The steel leg of a pool ladder stands in a plastic deck anchor, and needs a reliable electrical path to the pool's bonding wire. Design the contact that touches the leg.

Zero is the anchor's top. The contact lies in an upright groove, 10.4 mm wide, from depth 30 to 73. The groove's bed is flat and 2 mm behind the surface of the clamped leg, a 43 mm tube whose end stands at depth 73. An M4 stainless weld stud with a 5.5 mm flange is joined to the contact's back at depth 40 and passes out through the anchor's wall to the wire.

The leg is lowered in from above each spring and lifted out each autumn, and must not catch. In use it can rock or stand up to 1 mm further away, and contact must hold. Chlorinated water reaches everything here. 20,000 a year.

Contact has to follow a leg that moves, so I use a leaf spring: 316 strip in spring temper, 42 × 10 × 0.8 mm, blanked and bent. The same steel as the stud welds well and stands the water.

The upper 15 mm is a flat root on the groove's bed, with room for the stud's flange. The lower 27 mm is the leaf. It points down, so the entering leg rides over it and can't catch its tip. With the leg in place the leaf stands at 2.5°, which brings its tip the 1.2 mm from root to tube. It is bent 3° further when free, so the tube presses it back 1.4 mm. That gives about 17 N and 440 MPa at the bend, against a proof stress near 900 MPa, and leaves enough reach to follow 1 mm of movement.

The bend's inside radius is 4 mm, five thicknesses, because hard strip cracks in a tight one. The corners are rounded by 1.5 mm.

CAD program (CadQuery, mm):

```python
"""Earth contact. A leaf spring, as the leg presses it back; the stud is welded behind its root, at z = 0.

z = 0 is the groove's bed; y points up, and y = 0 is 51.2 mm below the anchor's top.
"""

from math import asin, cos, degrees, sin
import cadquery as cq

STRIP_L = 42
STRIP_W = 10
STRIP_T = 0.8
STRIP_R = 1.5
LEAF_L = 27
LEAF_R = 4
GROOVE_H = 2
LEAF_ANGLE = degrees(asin((GROOVE_H - STRIP_T) / LEAF_L))  # with its tip on the leg

bend = asin((GROOVE_H - STRIP_T) / LEAF_L)
outer_r = LEAF_R + STRIP_T

strip = (
    cq.Workplane("YZ")
    .moveTo(STRIP_L / 2, 0)
    .hLine(LEAF_L - STRIP_L)
    .tangentArcPoint((-outer_r * sin(bend), -outer_r * (1 - cos(bend))))
    .polarLine(LEAF_L, 180 + LEAF_ANGLE)
    .polarLine(STRIP_T, LEAF_ANGLE - 90)
    .polarLine(LEAF_L, LEAF_ANGLE)
    .tangentArcPoint((LEAF_R * sin(bend), LEAF_R * (1 - cos(bend))))
    .hLine(STRIP_L - LEAF_L)
    .close()
    .extrude(STRIP_W / 2, both=True)
)
strip = strip.faces("<Y or >Y").edges("not |X").fillet(STRIP_R)

result = strip
```
